Through this valve key a user sucks fresh solvent into a rotary evaporator's flask while it runs under vacuum. A quarter turn by hand must open or shut it.

Datum: the centre of the barrel's mouth, z into the barrel, which slopes down by about 31°.

- Barrel: ground glass, 18.8 mm at the mouth, 38 mm long, taper 1:10 (NS 19/38).
- The inlet, 8 mm bore, enters the barrel from below at z = 21.
- The key carries the feed tube: FEP, 6 mm outside, 5 mm bore, 392 mm long. It must end at z = 438, so it starts at z = 46.
- Greased, the key takes about 80 N mm to turn.
- Its setting should show at a glance.
- All solvents, all the time; nothing may leak into the vacuum.
- It comes out for cleaning without tools.
- Quantity: 3,000 a year.

The key is borosilicate glass: it stands every solvent, and its cone can be ground to seal in the glass barrel. It needs no clip, since the slope keeps it in and the vacuum pulls on it with 0.1 x π x 9.4² = 28 N.

It is hollow, with walls of 2.1 to 2.5 mm in the cone. It has two 3 mm holes in its sides at z = 21, opposite each other. Solvent enters by the one that faces the inlet, while the barrel's wall covers the other, and leaves by a 2.6 mm bore at the tip. A quarter turn moves both holes 13 mm round the cone. That puts more than 7 mm of ground face between each of them and the 8 mm inlet.

The tip ends in an olive, 5.3 mm at its thickest, and the feed tube's 5 mm bore pushes 12 mm over it and grips.

The handle is a solid cross bar, 36 mm long and 10 mm thick. At 80 N mm it asks for 80 / 36 = 2 N at each end. It lies in line with the holes, so it points along the inlet when the valve is open. Its ends are alike, and that is why the key has two holes: with only one, half a turn on, the bar would point along the inlet again, yet the valve would be shut. With both, the valve is open whenever the bar lies along the inlet, and shut when it lies across, which shows at a glance.

The part in FreeCAD (millimetres):

```python
"""Stopcock key. The centre of the barrel's mouth, the brief's datum, is at z = -268 here; the inlet is on the -y side."""

import FreeCAD as App
import Part
from FreeCAD import Vector
from math import sin, tan

COCK_MOUTH = -268
COCK_L = 38
COCK_R = 9.4
FEED_Z = -247
FEED_TUBE = (-222, 170)
COCK_KEY = dict(
    outer=[(0, COCK_MOUTH - 20), (4.5, COCK_MOUTH - 20), (4.5, COCK_MOUTH - 8, 3), (COCK_R, COCK_MOUTH - 4, 2), (COCK_R, COCK_MOUTH),
           (COCK_R - COCK_L / 20, COCK_MOUTH + COCK_L), (2.54, COCK_MOUTH + COCK_L + 6),
           (2.54, FEED_TUBE[0] + 6), (2.65, FEED_TUBE[0] + 6.5), (2.4, FEED_TUBE[0] + 12)],
    inner=[(0, COCK_MOUTH - 3.5), (7, COCK_MOUTH - 3.5, 3), (5.4, COCK_MOUTH + COCK_L - 1), (1.3, COCK_MOUTH + COCK_L + 5), (1.3, FEED_TUBE[0] + 13)],
    arms=[dict(at=(0, 0, COCK_MOUTH - 20), along=(0, 1, 0), outer=[(0, -18), (5, -18, 4), (5, 18, 4), (0, 18)])])


def outline(points):
    """A face in the XZ plane through points (x, z); (x, z, r) rounds a corner. The first point is sharp."""
    corners = [Vector(p[0], 0, p[1]) for p in points]
    edges = []
    last = corners[0]
    for i in range(1, len(points)):
        corner = corners[i]
        if len(points[i]) == 3:
            r = points[i][2]
            back = (corners[i - 1] - corner).normalize()
            ahead = (corners[(i + 1) % len(corners)] - corner).normalize()
            half = back.getAngle(ahead) / 2
            start = corner + back * (r / tan(half))
            end = corner + ahead * (r / tan(half))
            middle = corner + (back + ahead).normalize() * (r / sin(half) - r)
            edges.append(Part.LineSegment(last, start).toShape())
            edges.append(Part.Arc(start, middle, end).toShape())
            last = end
        else:
            edges.append(Part.LineSegment(last, corner).toShape())
            last = corner
    edges.append(Part.LineSegment(last, corners[0]).toShape())
    return Part.Face(Part.Wire(edges))


def turned(points):
    """The solid of a profile (r, z) about z, which starts on the axis; an open end is closed to the axis."""
    if points[-1][0]:
        points = [*points, (0, points[-1][1])]
    solid = outline(points).revolve(Vector(0, 0, 0), Vector(0, 0, 1), 360)
    if solid.Volume < 0:
        solid.reverse()
    return solid


FRONT = Vector(0, -1, 0)


def arm_place(arm):
    return App.Placement(Vector(*arm["at"]), App.Rotation(Vector(0, 0, 1), Vector(*arm["along"])))


def glassware(outer, inner, arms=()):
    glass = turned(outer)
    for arm in arms:
        glass = glass.fuse(turned(arm["outer"]).transformed(arm_place(arm).toMatrix()))
    return glass.cut(turned(inner)).removeSplitter()


# through both walls, so that the valve is open whichever end of the handle points to the inlet
COCK_HOLE = Part.makeCylinder(1.5, 24, Vector(0, 12, FEED_Z), FRONT)

key = glassware(**COCK_KEY).cut(COCK_HOLE).removeSplitter()

result = key
Part.show(result)
```
